- Carries a robot's head above its shoulder and hides the camera leads.
- Datum: the upper face of a 6 mm aluminium foot plate with a 40 mm bore, to which the tube is welded.
- Top: an 8 mm aluminium plate, 50 mm across with a 20 mm bore, is welded on. Its underside is 464 mm up.
- Between them an aluminium collar with a 50.3 mm bore is welded round the tube, its underside at 127.3 mm. The robot's cover is screwed to this collar, so its height matters and must not shift during welding.
- A loose outer sleeve with a 50.6 mm bore slides over the upper part.
- Inside: two 4 mm leads.
- Load: a sideways push of 75 N on the head, 538 mm above the datum. More would tip the robot.
- Indoors, damp air.
- 40 a year.

The worst case is bending at the foot: 75 N × 538 mm = 40 N m. A 50 mm tube with a 2 mm wall has 3,480 mm³ to resist it, so the stress is 12 MPa. Welding softens 6061-T6 near the seam, but not nearly that far. The wall could be thinner for strength, though it would then be harder to weld to plates of 6 and 8 mm.

The outside diameter of 50 mm suits the collar and the sleeve and is a stock size. The top plate is just as wide, and the sleeve clears both by only 0.3 mm all round, so their seam must be welded through the full wall and dressed flush before the sleeve goes on. It can spare the bead: the push bends the tube there with only 75 N × 74 mm = 5.6 N m. The 46 mm bore leaves the leads plenty of room. The tube is sawn to 464 mm, the distance between the two plates.

The one added feature is a pair of 4 mm cross holes at 125.3 mm. A pin through them has its top at 127.3 mm, and the collar rests on it while it is welded. That sets the height without measuring. The pin carries the collar at two opposite points only, and with 0.3 mm of play round the tube the 6 mm thick collar can tip about 2° on them, so it must be set square to the tube before it is tacked.

The model, in FreeCAD:

```python
"""Neck tube."""

import FreeCAD as App
import Part
from FreeCAD import Vector

WALL = 3
TOP_Z = 900
CHIN_Z = 1234
ROOF_TOP = 756
TUBE_D = 50
TUBE_WALL = 2
FOOT_T = 6
NECK_PLATE_T = 8
GASKET_T = 2
SQUEEZE = 0.3
SQUEEZED = GASKET_T - SQUEEZE

NECK_COLLAR_Z, JIG_PIN = TOP_Z - WALL - SQUEEZED - FOOT_T, 4
JIG_PIN_Z = NECK_COLLAR_Z - JIG_PIN / 2 - ROOF_TOP - FOOT_T

length = CHIN_Z - NECK_PLATE_T - ROOF_TOP - FOOT_T
tube = Part.makeCylinder(TUBE_D / 2, length)
bore = Part.makeCylinder(TUBE_D / 2 - TUBE_WALL, length)

# the collar lies on a pin through these while it is welded
pin_holes = Part.makeCylinder(JIG_PIN / 2, 2 * TUBE_D, Vector(0, -TUBE_D, JIG_PIN_Z), Vector(0, 1, 0))

result = tube.cut(bore).cut(pin_holes)
Part.show(result)
```
